A video transmitter has to ride on the round tail boom of a survey drone, out in the airstream. The boom is 22 mm in diameter and has a lead slot in its top, 46 mm long and 10 mm wide; the slot's centre is the datum. The transmitter is 70 × 20 × 12 mm, weighs 30 g and gives off up to 3 W. Its aerial socket must point aft and stay open, because a right-angle aerial of 12 g screws on there and hangs down behind. The supply lead comes out of the slot and enters the transmitter's front end. The tail begins 144 mm aft of the datum, and the carrier can slide on from that end before the tail is fitted. One screw holds the tail, which slides off again. At 4 g the load is under 2 N. We need 40 a year.

The load is trivial; what matters is a smooth cover that grips a round tube and guides a lead. At 40 a year I print it in PA12 powder as one piece, with no lid and no screws.

A 22.2 mm bore leaves 0.1 mm all round for glue on the boom. Above it, a pocket open at the rear takes the transmitter from behind, so it can be changed without removing the carrier. The tail has to come off first: it leaves 144 − 89 = 55 mm behind the pocket, and the transmitter is 70 mm long. The lead needs 80 mm of slack to follow it out. The open end leaves the aerial's socket free, but the transmitter fills it, so the heat has to go through the walls. I reckon 5 K/W for the plastic, 5 for the air round the transmitter and 5 for the airstream, which makes 45 K at 3 W. In still air the last is about 24 and the rise about 100 K, so on the ground the transmitter may run for five minutes at most. The pocket's floor is 1.9 mm above the bore, its sides are 3.7 mm thick and its roof 3.4 mm, but only 1.3 mm is left at the rounded top edges.

The pocket is 20.6 × 12.6 mm, 0.6 mm wider and higher than the transmitter, because PA12 powder prints to about ±0.3 mm: with only 0.1 mm to spare in height, many prints wouldn't take it. Nothing in the pocket's shape keeps the transmitter from sliding out aft, so a dab of silicone on each side of it at the open end holds it, which a knife cuts when it is changed. The bore can print tight too, but there it is enough to sand it until it slides on.

A channel 10 mm wide joins the boom's slot to the front of the pocket, so the lead never comes outside.

The body is 123 mm long and 28 mm wide. Its first 22 mm rises from a 25 mm ring round the boom to the full height, which gives the air a ramp instead of a step.

CAD program (FreeCAD, mm):

```python
"""Boom pouch: carries the video transmitter on the boom.

x runs aft, with the centre of the boom's slot at x = 1186; z is up from the boom's axis.
"""

import math

import FreeCAD as App
import Part
from FreeCAD import Vector

GLUE = 0.1  # bond line
TUBE_D = 22
POUCH = [(1152, 25, -12.5, 12.5, 12), (1174, 28, -13, 29, 9), (1275, 28, -13, 29, 9)]
VIDEO = (70, 20, 12)
VIDEO_Z = 19
VIDEO_PLAY = (0.3, 0.6)  # on each side and above, as PA12 powder prints to about 0.3 either way


def rod(a, b, d):
    """A plain cylinder from a to b."""
    a, b = Vector(*a), Vector(*b)
    return Part.makeCylinder(d / 2, (b - a).Length, a, b - a)


def brick(x, y, z):
    """A plain block between the limits given for each axis."""
    return Part.makeBox(x[1] - x[0], y[1] - y[0], z[1] - z[0], Vector(x[0], y[0], z[0]))


def rounded_rectangle(x, width, z0, z1, corner):
    """A closed wire across x, with its corners rounded."""
    y = width / 2 - corner
    centres = [(y, z1 - corner), (-y, z1 - corner), (-y, z0 + corner), (y, z0 + corner)]
    arcs = []
    for i, (cy, cz) in enumerate(centres):
        angles = [math.radians(90 * i + a) for a in (0, 45, 90)]
        arcs.append([Vector(x, cy + corner * math.cos(a), cz + corner * math.sin(a)) for a in angles])
    edges = []
    for i, points in enumerate(arcs):
        edges.append(Part.Arc(*points).toShape())
        edges.append(Part.LineSegment(points[2], arcs[(i + 1) % 4][0]).toShape())
    return Part.Wire(edges)


def lofted(rows, ruled=False):
    """A body along x through rows of x, width, bottom, top and corner radius."""
    return Part.makeLoft([rounded_rectangle(*row) for row in rows], True, ruled)


end = POUCH[-1][0]
pouch = lofted(POUCH, ruled=True)
pouch = pouch.cut(rod((POUCH[0][0], 0, 0), (end, 0, 0), TUBE_D + 2 * GLUE))
# Two dabs of silicone at the open end hold the transmitter in its pocket
pouch = pouch.cut(brick(
    (end - VIDEO[0], end),
    (-VIDEO[1] / 2 - VIDEO_PLAY[0], VIDEO[1] / 2 + VIDEO_PLAY[0]),
    (VIDEO_Z - VIDEO[2] / 2, VIDEO_Z + VIDEO[2] / 2 + VIDEO_PLAY[1]),
))
pouch = pouch.cut(brick((POUCH[1][0], end - VIDEO[0] + 1), (-5, 5), (0, VIDEO_Z + 5)))

result = pouch.removeSplitter()
Part.show(result)
```
